If a palletizing arm's controls fail, its waist swings a steel pawl against an end stop. This part sits between pawl and iron casting and takes the blow once; then it is replaced.

- Energy to absorb: 4.1 kJ, within about 30 mm of travel.
- With the drive merely leaning on the stop at peak torque, the push is about 50 kN. That must leave no lasting change.
- The gap from casting to pawl is 55.5 mm at the middle. The casting's face is left as cast, and its draft leans it back 1.5° from the pawl's upright face. The pawl is 25 mm thick.
- The casting offers one M5 thread, 15 mm deep, in the middle of a face with room for 45 mm diameter.
- It must come off with a hex key from the pawl's side.
- Two per arm, 1,000 a year.

Energy over a short travel asks for a high, steady force: 4.1 kJ in 28 mm means nearly 150 kN. A steel tube that folds gives this in little room, and S235 stretches far before it tears.

The tube is 40 mm outside and 32.5 inside. At a nominal 235 N/mm² its section of 427 mm² yields at 427 × 235 = 100 kN. The chamfers inside and outside the open end are only 0.2 mm and leave 382 mm² there, which yields at 382 × 235 = 90 kN. An even push of 50 kN leaves both elastic. I estimate that it folds at 152 kN and takes 4.2 kJ in 28 mm. That margin is thin, and a crush test must confirm it.

For that the tube must stand square to the pawl. On the face as cast, the draft would tip it by 1.5°, and the pawl would meet it with its lower edge, some 12 mm off the tube's axis. At 50 kN the wall would then bear 117 N/mm² of compression and 50,000 × 12 / 3545 = 169 of bending, together 286 against 235: it would yield from 41 kN. The open end would bear 131 + 50,000 × 12 / 3192 = 319 and yield from 37 kN, and the drive alone could leave a lasting change. So I ask the casting's designer for a seat of 45 mm diameter, milled parallel to the pawl within 0.05 mm and 55 mm from it, with the M5 thread square to the seat. The casting needs 4 mm more metal here, which leaves about 3 to mill off even at the top, where the draft stands back furthest. The tube is 55 mm long to suit. Until the casting has this seat, the tube misses the need for no lasting change at 50 kN, and none should be made.

On this seat the push is still a little off the axis. The pawl swings on a pin 74 mm away and presses the tube's far side harder, which shifts the push by (40² + 32.5²) / 16 / 74 = 2.2 mm. The open end, with a section modulus of 3192 mm³, then bears 131 + 50,000 × 2.2 / 3192 = 165 N/mm² and stays elastic. Chamfers of 0.8 mm would leave it 245 mm² and 2102 mm³: it would bear 204 + 50,000 × 2.2 / 2102 = 256 and yield.

The wall decides the force, so it is turned and bored in one chucking to keep it even all round. The open end stands on the casting. The other end keeps a 9 mm floor, which spreads the pawl's push into the wall. One long M5 screw passes through the floor, its head sunk 5.5 mm so that the pawl meets the tube first. The head is 5 mm high, so this holds for 0.5 mm. In a blow the pawl then drives the head on, and the screw, fast in the casting, buckles inside the tube at some 15 kN. The crush test must be made with the screw in, and show that a hex key still gets it out.

CAD program (OpenSCAD, mm):

```openscad
// Waist crush tube.

$fn = 96;

EDGE = 0.2;  // chamfer on every outer corner of a turned piece; small here, so that nearly the whole wall stands on the casting
CLEAR = 5.5;  // M5
COUNTERBORE = 10;  // M5
CRUSH_D = 40;
CRUSH_L = 55;
CRUSH_FLOOR = 9;
CRUSH_GRIP = 49.5;
WAIST_CRUSH_BORE = 32.5;

// the points (r, z) of the outside, chamfered at both ends
outside = [
    [CRUSH_D / 2 - EDGE, 0],
    [CRUSH_D / 2, EDGE],
    [CRUSH_D / 2, CRUSH_L - EDGE],
    [CRUSH_D / 2 - EDGE, CRUSH_L]
];

// the points (r, z) of the stepped bore, from the top down; the open end stands on the casting
inside = [
    [COUNTERBORE / 2, CRUSH_L],
    [COUNTERBORE / 2, CRUSH_GRIP],
    [CLEAR / 2, CRUSH_GRIP],
    [CLEAR / 2, CRUSH_L - CRUSH_FLOOR],
    [WAIST_CRUSH_BORE / 2, CRUSH_L - CRUSH_FLOOR],
    [WAIST_CRUSH_BORE / 2, EDGE],
    [WAIST_CRUSH_BORE / 2 + EDGE, 0]
];

rotate_extrude()
    polygon(concat(outside, inside));
```
